The runner gripper of a take-out robot shuts two equal jaws on a sprue and pulls it out of the mould. Design the jaw. Positions are from its pivot, with the gripper's midplane 10 mm away.

- Sprues are 5 to 10 mm thick, of warm plastic, with up to 1 kg of runner hanging from them. They must not slip out downward.
- The gripping end lies 39 mm below the pivot.
- Pivot pin: 4.98 mm, between two cheeks 20 mm apart, which reach 8 mm below the pivot.
- A 4 mm pin, fixed in the jaw 26 mm above the pivot and 11 mm outward, is pushed by two links. They run inside the cheeks, 5 mm thick each, one either side of the jaw.
- The links push with 217 N together when shut. The jaw opens 14 degrees.
- Overall width along the pins: at most 26 mm.
- 800 a year.

Slipping is the risk, so the jaw holds by shape as well as by force. Its face is 18 mm high and leans 7 degrees, closest at the tip. On a thin sprue the tips hook underneath. Opened 7 degrees each, the two faces stand parallel with about 10 mm between them, which suits the thickest sprue. Eight sharp grooves, 2.2 mm apart, bite into the plastic.

The width follows the neighbours. The grip is 25 mm wide. From 11 mm below the pivot upward the jaw narrows to 19.6, to turn between the cheeks. Its tail is 9 mm wide, which leaves 5.5 mm on each side for a link.

The pivot hole is reamed to 5.03 mm to turn freely, and the tail hole to 3.97 mm to hold its pin by a press fit. The pin must be ordered to h8 (3.982 to 4.000 mm), which gives 0.012 to 0.030 mm of interference; an m6 pin, with 0.034 to 0.042, would be too tight. C45, milled from bar, can be hardened at the grip, where the teeth would otherwise wear. Nickel plating keeps off rust. Shut, the tips stay 0.1 mm short of the midplane.

The part in OpenSCAD (millimetres):

```openscad
// Jaw. x runs along the pins, y outward from the gripper's midplane, z up; the pivot lies at y = 10, z = 146.

$fn = 96;
eps = 0.01;

LEAD_IN = 0.5;
BARREL_W = 26;
JAW_CHEEK = 3;
JAW_PIVOT = [10, 146];
JAW_TAIL = [21, 172];
JAW_TIP = 107;
JAW_EYE = 5.03;
TOGGLE_PIN_SEAT = 3.97;
JAW_PLAY = 0.1;
JAW_FACE = 18;
JAW_HOOK = 7;
SERRATIONS = [for (k = [0:7]) let (z = 1.4 + 2.2 * k)
    [JAW_PLAY + 0.9 + z * tan(JAW_HOOK), JAW_TIP + z]];  // roots of the V-grooves; the teeth between them keep flats of 0.4

JAW_GAP = BARREL_W - 2 * JAW_CHEEK;
JAW_SHANK = 9;

function unit(v) = v / norm(v);
function xy(c) = [c[0], c[1]];

// Points of the arc that rounds a corner.
function arc(before, corner, after, radius) =
    let (
        a = unit(before - corner),
        b = unit(after - corner),
        half = acos(a * b) / 2,
        centre = corner + unit(a + b) * radius / sin(half),
        start = corner + a * radius / tan(half) - centre,
        from = atan2(start[1], start[0]),
        sweep = sign(cross(b, a)) * (180 - 2 * half),
        steps = ceil($fn * abs(sweep) / 360)
    )
    [for (i = [0:steps]) let (t = from + sweep * i / steps)
        centre + radius * [cos(t), sin(t)]];

// A closed profile through [x, y] and [x, y, radius].
module outline(corners) {
    n = len(corners);
    polygon([for (k = [0:n - 1])
        each len(corners[k]) > 2
            ? arc(xy(corners[(k + n - 1) % n]), xy(corners[k]), xy(corners[(k + 1) % n]), corners[k][2])
            : [corners[k]]]);
}

module block(x0, x1, y0, y1, z0, z1) {
    translate([min(x0, x1), y0, z0])
        cube([abs(x1 - x0), y1 - y0, z1 - z0]);
}

// A fitted bore along x through a given width, with a lead-in at the listed sides.
module seat(point, d, width, sides) {
    translate([0, point[0], point[1]]) {
        rotate([0, 90, 0])
            cylinder(d = d, h = width + 2 * eps, center = true);
        for (a = sides)
            translate([a * (width / 2 + eps), 0, 0])
                rotate([0, -90 * a, 0])
                    cylinder(r1 = d / 2 + LEAD_IN + eps, r2 = d / 2 - eps, h = LEAD_IN + 2 * eps);
    }
}

module jaw_profile() {
    py = JAW_PIVOT[0];
    pz = JAW_PIVOT[1];
    ty = JAW_TAIL[0];
    tz = JAW_TAIL[1];
    throat = [JAW_PLAY + JAW_FACE * tan(JAW_HOOK), JAW_TIP + JAW_FACE];
    difference() {
        outline([
            [JAW_PLAY, JAW_TIP],
            [7, JAW_TIP, 3],
            [py + 6, pz - 4, 10],
            [ty + 7, tz + 4.5, 4],
            [ty - 3, tz + 4.5, 4],
            [py - 6, pz + 2, 10],
            [py - 6, 130, 6],
            throat
        ]);
        for (s = SERRATIONS)
            polygon([s, s + [-2, 2], s + [-2, -2]]);
    }
}

module jaw() {
    pz = JAW_PIVOT[1];
    tz = JAW_TAIL[1];
    wide = BARREL_W / 2 - 0.5;
    eye_w = JAW_GAP - 0.4;
    difference() {
        rotate([90, 0, 90])
            linear_extrude(2 * wide, center = true)
                jaw_profile();
        for (a = [-1, 1]) {
            block(a * eye_w / 2, a * (wide + 1), -1, 30, pz - 11, tz + 10);
            block(a * JAW_SHANK / 2, a * (wide + 1), -1, 30, pz + 6, tz + 10);
        }
        seat(JAW_PIVOT, JAW_EYE, eye_w, [-1, 1]);
        seat(JAW_TAIL, TOGGLE_PIN_SEAT, JAW_SHANK, [1]);
    }
}

jaw();
```
